This cover closes a small steering servo's gear room and hangs the servo in the car; from the middle of the base, Z up, it sits at z = 11.8 on a 40.5 × 20.3 case, round a deck rim of 38.0 × 17.8 that it clamps at z = 13.5. It holds a 6 × 10 × 2.5 bearing from z = 23.6 at (10.7, 0), where a 5.9 shaft leaves, and 1.4 long bushes from z = 24.8: 2.3 across at (−7.14, −2.95) and (−5.35, 3.09), 3.0 at (1.09, 2.76), whose pin carries the third wheel, 10.6 across at z = 20.3 to 22.5. Four 2 mm screws rise at (±17.6, ±7.6) to z = 21, rails at z = 17.6 carry 4.5 grommets on 48.4 × 9.8, a shaft lug 7.2 × 2.4 at z = 19.9 to 23.0 must stop 95° either side of +X under 0.9 N m, a 10.6 × 15.8 label goes on top, the link pulls 70 N at z = 33, the body may reach z = 31 but must stay below 28.4 under the horn's 8.6 hub, which turns with the shaft, and we need 50,000 a year.

So many seats on one part call for moulding, in PA6-GF30 for stiffness. It parts at the rim, with a slide under each ear. Side walls are 1.05 mm and the roof 1.0, with 1° of draft.

The roof lies at z = 26.0 to keep the servo low, but the bush seats end at 26.2. A cap, a tongue and the label pad rise to 27.0 and leave 0.6 to 0.8 mm over them. A cone with a low ring on it does the same for the bearing, up to 27.7.

Eight crush ribs grip the deck's rim by 0.04 mm each, so the bush seats line up with those below. Corner posts give the screws about 7 mm of thread.

The ears are 2.5 mm thick. A sideways 70 N pull tips the servo with about 1.1 N m and bends them at about 25 MPa. Their holes open to the ends, so grommets slide in. Two stop blocks, cored to 0.9 mm walls against sink marks, meet the lug.

The model, in CadQuery:

```python
"""Top cover."""

from math import acos, atan2, cos, degrees, dist, radians, sin, tan
import cadquery as cq

CASE_R = 1.0
SEAM_HIGH = 11.8
DRAFT, CORE_DRAFT = 1.0, 0.6
LEAD_IN, INSIDE_R = 0.3, 0.3
OUTPUT = (10.7, 0)
SCREW_X, SCREW_Y = 17.6, 7.6
SCREW_CLEAR, SCREW_PILOT = 2.2, 1.6
COVER_L, COVER_W = 40.3, 20.1
ROOF, EAVE, ROOF_EDGE_R = 26.0, 24.6, 0.6
RIDGE_MOTOR, RIDGE_MOTOR_R = -9.0, 40
RIDGE_OUTPUT, RIDGE_OUTPUT_R = 10.2, 10
COVER_WALL = 1.0
ROOM_L, ROOM_W, ROOM_R = 38.2, 18.0, 0.5
EAR_Z, EAR_T, EAR_SPAN, EAR_W, EAR_R = 17.6, 2.5, 53.6, 18.2, 0.8
EAR_LIP_L, EAR_LIP_H = 0.7, 0.2
MOUNT_D, MOUNT_PITCH_X, MOUNT_PITCH_Y, MOUNT_SLOT = 4.5, 48.4, 9.8, 2.9  # standard servo mount, for rubber grommets
RIB_SPAN, RIB_W, RIB_H = 48.8, 1.5, 1.1
PAD_X, PAD_L, PAD_W, PAD_R, PAD_TOP, PAD_SLOPE = -11.6, 12.0, 17.2, 1.3, 27.0, 13
LABEL_L, LABEL_W, LABEL_R, LABEL_T, LABEL_PLAY = 10.6, 15.8, 0.7, 0.2, 0.1
CONE_D, CONE_TOP, CONE_SLOPE = 10.6, 27.3, 27
RING_D, RING_TOP, SHAFT_HOLE = 9.4, 27.7, 6.2
CAP_D, TONGUE_W, TONGUE_TIP, CAP_SLOPE = 4.0, 3.2, -3.1, 6
LEDGE_Y, LEDGE_L, LEDGE_W, LEDGE_H = 5.5, 4.6, 1.6, 0.4
BLEND_R, CONE_BLEND_R = 0.2, 0.6
POST_R, POST_HOLE_TOP = 1.9, 23.0
STOP_BLOCK_L, STOP_BLOCK_W, STOP_BLOCK_WALL, STOP_BLOCK_R, STOP_BLOCK_Z = 6.0, 3.0, 0.9, 5.2, 20.5
DECK_T, DECK_PLAY = 1.7, 0.1
RIM_RIB_X, RIM_RIB_Y, RIM_GRIP = (OUTPUT[0], -4.0), 5.3, 0.04  # the top cover's ribs grip the rim beside the output and beside the pins
DECK_TOP = SEAM_HIGH + DECK_T
MOTOR = (-11.3, 0)
STAGES = [(0.3, 8, 26), (0.3, 9, 33), (0.3, 9, 34), (0.5, 9, 31)]  # module, pinion, wheel
CENTRES = [m * (z1 + z2) / 2 for m, z1, z2 in STAGES]
PIN3_ANGLE, PIN2_ANGLE = 164, 177  # these two pins stand under the cover's cap and tongue
BUSH_D = {1: 2.3, 2: 2.3, 3: 3.0}
BUSH_L = 1.4
BUSH_CHAMFER = 0.15
BUSH_HIGH, BUSH_PROUD, BUSH_WALL = 24.8, 0.1, 0.8
BEARING_OD = 10
BEARING_W = 2.5
BEARING_HIGH = 23.6
COVER_SEAT_D = 10.02
CRUSH_RIBS, CRUSH_R, CRUSH_GRIP = 8, 0.4, 0.08
RELIEF_D = 8.8
RELIEF_H = 0.4
STOP_W = 2.4
TRAVEL, OVERTRAVEL = 180, 5  # the lug meets the cover's blocks so far beyond each end


def polar(centre, radius, angle):
    return centre[0] + radius * cos(radians(angle)), centre[1] + radius * sin(radians(angle))


def bearing_to(a, b):
    return degrees(atan2(b[1] - a[1], b[0] - a[0]))


def level(z, x=0, y=0):
    return cq.Workplane("XY", origin=(x, y, z))


def rounded(length, width, radius):
    return cq.Sketch().rect(length, width).vertices().fillet(radius)


def cone(centre, z, low_r, high_r, height):
    return cq.Workplane(obj=cq.Solid.makeCone(low_r, high_r, height, cq.Vector(*centre, z)))


AXIS = {0: MOTOR, 4: OUTPUT, 3: polar(OUTPUT, CENTRES[3], PIN3_ANGLE)}
AXIS[2] = polar(AXIS[3], CENTRES[2], PIN2_ANGLE)
SPAN = dist(MOTOR, AXIS[2])
AXIS[1] = polar(MOTOR, CENTRES[0], bearing_to(MOTOR, AXIS[2]) - degrees(acos((CENTRES[0] ** 2 + SPAN**2 - CENTRES[1] ** 2) / (2 * CENTRES[0] * SPAN))))
SCREWS = [(i * SCREW_X, j * SCREW_Y) for i in (1, -1) for j in (1, -1)]


def under_roof(drop=0.0):
    """The top cover from the side: level in the middle, falling toward both ends."""
    end = COVER_L / 2 + 1
    top = ROOF - drop
    fall = lambda ridge: top - (ROOF - EAVE) * (end - abs(ridge)) / (COVER_L / 2 - abs(ridge))
    profile = (
        cq.Sketch()
        .polygon([(-end, 0), (end, 0), (end, fall(RIDGE_OUTPUT)), (RIDGE_OUTPUT, top), (RIDGE_MOTOR, top), (-end, fall(RIDGE_MOTOR)), (-end, 0)])
        .vertices(cq.NearestToPointSelector((RIDGE_MOTOR, top, 0)))
        .fillet(RIDGE_MOTOR_R)
        .reset()
        .vertices(cq.NearestToPointSelector((RIDGE_OUTPUT, top, 0)))
        .fillet(RIDGE_OUTPUT_R)
        .reset()
    )
    return cq.Workplane("XZ").placeSketch(profile).extrude(COVER_W, both=True)


def roof_rim(shell, eave):
    """The edges round a roof, without those that cross it."""
    crosses = lambda e: abs(e.Center().y) < 1 and abs(e.Center().x) < ROOM_L / 2 - 2
    return shell.edges().filter(lambda e: e.BoundingBox().zmin > eave - 0.1 and not crosses(e))


def on_roof(cover, boss):
    """The edges along which a boss rises from the roof."""
    skin = boss.shells().val()
    low = lambda e: EAVE < e.BoundingBox().zmax < ROOF + 1e-3 and abs(e.tangentAt(0.5).z) < 0.5
    touches = lambda e: skin.distance(cq.Vertex.makeVertex(*e.positionAt(0.5).toTuple())) < 1e-3
    return cover.edges().filter(lambda e: low(e) and touches(e))


# Shell
cover = (
    level(SEAM_HIGH)
    .placeSketch(rounded(COVER_L, COVER_W, CASE_R))
    .extrude(ROOF + 1 - SEAM_HIGH, taper=DRAFT)
    .intersect(under_roof())
)
cover = roof_rim(cover, EAVE).fillet(ROOF_EDGE_R)

# Ears with open mounting holes, a lip along each end, and their ribs
ear_top = EAR_Z + EAR_T
lip_x = EAR_SPAN / 2 - EAR_LIP_L
lip_foot_x = lip_x - EAR_LIP_H * tan(radians(60))
ears = (
    level(EAR_Z)
    .rect(EAR_SPAN, EAR_W)
    .extrude(EAR_T + EAR_LIP_H)
    .edges("|Z")
    .fillet(EAR_R)
    .cut(level(EAR_Z).rarray(MOUNT_PITCH_X, MOUNT_PITCH_Y, 2, 2).circle(MOUNT_D / 2).extrude(EAR_T + EAR_LIP_H))
    .cut(level(EAR_Z).rarray(EAR_SPAN, MOUNT_PITCH_Y, 2, 2).rect(EAR_SPAN - MOUNT_PITCH_X, MOUNT_SLOT).extrude(EAR_T + EAR_LIP_H))
    .edges("|Z")
    .filter(lambda e: abs(abs(abs(e.Center().y) - MOUNT_PITCH_Y / 2) - MOUNT_SLOT / 2) < 1e-3)
    .fillet(0.3)
    .cut(
        cq.Workplane("XZ")
        .polyline([(-lip_foot_x, ear_top), (lip_foot_x, ear_top), (lip_x, ear_top + EAR_LIP_H), (-lip_x, ear_top + EAR_LIP_H)])
        .close()
        .extrude(EAR_W, both=True)
    )
)
cover = (
    cover.union(ears)
    .union(level(ear_top).slot2D(RIB_SPAN, RIB_W).extrude(RIB_H, taper=3))
    .edges()
    .filter(lambda e: abs(e.Center().z - (ear_top + RIB_H)) < 1e-3 and abs(e.Center().y) < RIB_W and abs(e.Center().x) > COVER_L / 2)
    .fillet(0.3)
)

# Label pad with its tongue over the second pin, cap over the third, bearing cone; each is blended into the roof
pad_h = PAD_TOP - EAVE
pad_spread = pad_h * tan(radians(PAD_SLOPE))
cap_spread = pad_h * tan(radians(CAP_SLOPE))
tongue = (
    level(EAVE, TONGUE_TIP - TONGUE_W, AXIS[2][1])
    .slot2D(2 * (TONGUE_W + cap_spread), TONGUE_W + 2 * cap_spread)
    .extrude(pad_h, taper=CAP_SLOPE)
)
pad = (
    level(EAVE, PAD_X)
    .placeSketch(rounded(PAD_L + 2 * pad_spread, PAD_W + 2 * pad_spread, PAD_R + pad_spread))
    .extrude(pad_h, taper=PAD_SLOPE)
    .union(tongue)
    .edges()
    .filter(lambda e: e.BoundingBox().zlen > 1 and abs(e.Center().y - AXIS[2][1]) < TONGUE_W and abs(e.Center().x - PAD_X - PAD_L / 2) < 0.4)
    .fillet(0.3)
    .edges(">Z")
    .fillet(0.25)
)
cover = on_roof(cover.union(pad), pad).fillet(BLEND_R)

ledge_spread = 2 * LEDGE_H * tan(radians(CAP_SLOPE))
ledge = (
    level(ROOF - LEDGE_H, PAD_X + PAD_L / 2, LEDGE_Y)
    .slot2D(LEDGE_L + 2 * ledge_spread, LEDGE_W + 2 * ledge_spread, 90)
    .extrude(2 * LEDGE_H, taper=CAP_SLOPE)
    .edges(">Z")
    .fillet(BLEND_R)
)
cover = cover.union(ledge)

cap = cone(AXIS[3], EAVE, CAP_D / 2 + cap_spread, CAP_D / 2, pad_h).faces(">Z").edges().fillet(0.3)
cover = on_roof(cover.union(cap), cap).fillet(BLEND_R)

cone_h = CONE_TOP - EAVE
bearing_cone = (
    cone(OUTPUT, EAVE, CONE_D / 2 + cone_h * tan(radians(CONE_SLOPE)), CONE_D / 2, cone_h)
    .faces(">Z")
    .edges()
    .fillet(BLEND_R)
)
cover = on_roof(cover.union(bearing_cone), bearing_cone).fillet(CONE_BLEND_R)
cover = cover.union(cone(OUTPUT, CONE_TOP, RING_D / 2 + 0.05, RING_D / 2 - 0.05, RING_TOP - CONE_TOP))
cover = cover.cut(
    level(PAD_TOP - LABEL_T, PAD_X)
    .placeSketch(rounded(LABEL_L + 2 * LABEL_PLAY, LABEL_W + 2 * LABEL_PLAY, LABEL_R + LABEL_PLAY))
    .extrude(LABEL_T)
)

# Gear room, less screw posts, stop blocks and bosses
room = (
    level(SEAM_HIGH)
    .placeSketch(rounded(ROOM_L, ROOM_W, ROOM_R))
    .extrude(ROOF - SEAM_HIGH, taper=DRAFT)
    .intersect(under_roof(COVER_WALL))
)
room = roof_rim(room, EAVE - COVER_WALL).fillet(INSIDE_R)
room = (
    room.union(
        level(EAVE - 2, PAD_X)
        .placeSketch(rounded(PAD_L - 2 * COVER_WALL, PAD_W - 2 * COVER_WALL, PAD_R))
        .extrude(PAD_TOP - LABEL_T - COVER_WALL - EAVE + 2, taper=DRAFT)
    )
    .edges(">Z")
    .fillet(INSIDE_R)
)

# Four squares that run out past the corners of the case
reach = 8
post_h = ROOF - DECK_TOP
post_spread = post_h * tan(radians(CORE_DRAFT))
posts = (
    level(DECK_TOP, SCREW_X - POST_R + reach / 2, SCREW_Y - POST_R + reach / 2)
    .placeSketch(
        rounded(reach, reach, POST_R),
        rounded(reach + 2 * post_spread, reach + 2 * post_spread, POST_R + post_spread).moved(cq.Location(cq.Vector(0, 0, post_h))),
    )
    .loft()
    .mirror("YZ", union=True)
    .mirror("XZ", union=True)
)
room = room.cut(posts)


def block_outline(spread):
    return (
        cq.Sketch()
        .rect(STOP_BLOCK_L + 2 * spread, STOP_BLOCK_W + 2 * spread)
        .vertices("<X and >Y")
        .fillet(STOP_BLOCK_WALL + INSIDE_R + spread)
    )


# the lug's flank lands flat on them; their far corner clears the third wheel
block_h = ROOF - STOP_BLOCK_Z
block_plane = level(STOP_BLOCK_Z, STOP_BLOCK_R + STOP_BLOCK_L / 2, (STOP_W + STOP_BLOCK_W) / 2)
block_core = block_plane.placeSketch(
    rounded(STOP_BLOCK_L - 2 * STOP_BLOCK_WALL, STOP_BLOCK_W - 2 * STOP_BLOCK_WALL, INSIDE_R)
).extrude(block_h, taper=CORE_DRAFT)
block = (
    block_plane.placeSketch(
        block_outline(0),
        block_outline(block_h * tan(radians(CORE_DRAFT))).moved(cq.Location(cq.Vector(0, 0, block_h))),
    )
    .loft()
    .cut(block_core)
    .rotate((0, 0, 0), (0, 0, 1), TRAVEL / 2 + OVERTRAVEL)
    .translate((*OUTPUT, 0))
)
room = room.cut(block).cut(block.mirror("XZ"))

room = room.cut(cone(OUTPUT, BEARING_HIGH, BEARING_OD / 2 + COVER_WALL, BEARING_OD / 2 + COVER_WALL + 0.1, BEARING_W))
for k in (1, 2, 3):
    room = room.cut(cone(AXIS[k], BUSH_HIGH + BUSH_PROUD, BUSH_D[k] / 2 + BUSH_WALL, BUSH_D[k] / 2 + BUSH_WALL + 0.1, BUSH_L))
cover = cover.cut(room)

# Crush ribs that grip the deck's rim, and fade into the wall above it
x, y = (size / 2 - DECK_PLAY - RIM_GRIP + CRUSH_R for size in (ROOM_L, ROOM_W))
rim_ribs = [(along, j * y) for along in RIM_RIB_X for j in (1, -1)] + [(i * x, j * RIM_RIB_Y) for i in (1, -1) for j in (1, -1)]
cover = cover.union(level(SEAM_HIGH).pushPoints(rim_ribs).circle(CRUSH_R).extrude(STOP_BLOCK_Z - SEAM_HIGH))

# Seats of bearing and bushes; pilot holes for the case screws
seat = level(BEARING_HIGH, *OUTPUT)
cover = (
    cover.cut(seat.circle(COVER_SEAT_D / 2).extrude(BEARING_W))
    .union(
        level(BEARING_HIGH, *OUTPUT)
        .polarArray((BEARING_OD - CRUSH_GRIP) / 2 + CRUSH_R, 0, 360, CRUSH_RIBS)
        .circle(CRUSH_R)
        .extrude(BEARING_W)
    )
    .cut(cone(OUTPUT, BEARING_HIGH, COVER_SEAT_D / 2 + LEAD_IN, COVER_SEAT_D / 2 - LEAD_IN, 2 * LEAD_IN))
    .cut(level(BEARING_HIGH, *OUTPUT).circle(RELIEF_D / 2).extrude(BEARING_W + RELIEF_H))
    .cut(level(BEARING_HIGH, *OUTPUT).circle(SHAFT_HOLE / 2).extrude(RING_TOP - BEARING_HIGH))
)
for k in (1, 2, 3):
    cover = cover.cut(level(BUSH_HIGH + BUSH_PROUD, *AXIS[k]).circle(BUSH_D[k] / 2).extrude(BUSH_L - BUSH_PROUD))
    cover = cover.cut(cone(AXIS[k], BUSH_HIGH + BUSH_PROUD, BUSH_D[k] / 2 + BUSH_CHAMFER, BUSH_D[k] / 2, BUSH_CHAMFER))
for p in SCREWS:
    cover = cover.cut(cone(p, DECK_TOP, SCREW_PILOT / 2 + 0.04, SCREW_PILOT / 2 - 0.06, POST_HOLE_TOP - DECK_TOP))
    cover = cover.cut(cone(p, DECK_TOP, SCREW_CLEAR / 2, SCREW_PILOT / 2, 0.6))

result = cover
```
